A drone's two wings plug together through the fuselage. A main joiner carries the lift. This second one, 66 mm behind it, keeps the wings from twisting about the first. Datum: the aircraft's middle.

- Wing sockets: 12.2 mm bore, from 71 to 305 mm out on each side.
- Fuselage plates: from 65 to 68 mm out on each side, with slots 12.1 mm high.
- Bonded in the left wing for good; the right wing slides on and off in the field.
- The main joiner reaches 350 mm out. Nobody should have to aim two joiners at once.
- Load: about 110 N up or down at each wing root at 2.5 g.
- 40 a year.

Fit decides this part more than strength. The tube is ground to 11.9 mm, which leaves 0.2 mm in the plates' slots and 0.3 mm in the wing sockets. That is enough to slide without jamming against the main joiner, and small enough to hold the wing's angle.

It is 260 mm long, so it reaches 130 mm out, 220 mm less than the main joiner. The right wing is already guided when this one enters, and 59 mm still sits in each socket. The last 4.6 mm of the free end taper, to find the hole.

Stock 12 × 1 mm 7075 tube is sawn, tapered on the lathe, ground and anodised. Even if the 110 N acted at the joiner's tip, 63 mm from the plate's middle, the stress would be about 84 MPa.

The part in OpenSCAD (millimetres):

```openscad
// Rear joiner. Sets the incidence. It is short, and enters the right wing last, when the main joiner guides it.
//
// z runs along the tube, from the end bonded in the left wing, 130 mm left of the aircraft's middle, to the free end.

$fn = 96;

REAR_JOINER = [12, 1, 260];  // diameter, wall, length
JOINER_PLAY = 0.1;
LEAD_IN = [0.6, 5];  // share of the wall, length

d = REAR_JOINER[0];
wall = REAR_JOINER[1];
length = REAR_JOINER[2];

// Taper at a joiner's free end, from that end.
lead_in = [[d / 2 - LEAD_IN[0] * wall, length], [d / 2, length - LEAD_IN[1]]];

module joiner() {
    rotate_extrude()
        intersection() {
            polygon([
                [d / 2 - wall, 0],
                [d / 2 - wall, length],
                each lead_in,
                [d / 2, 0]
            ]);
            square([(d - JOINER_PLAY) / 2, length]);
        }
}

joiner();
```
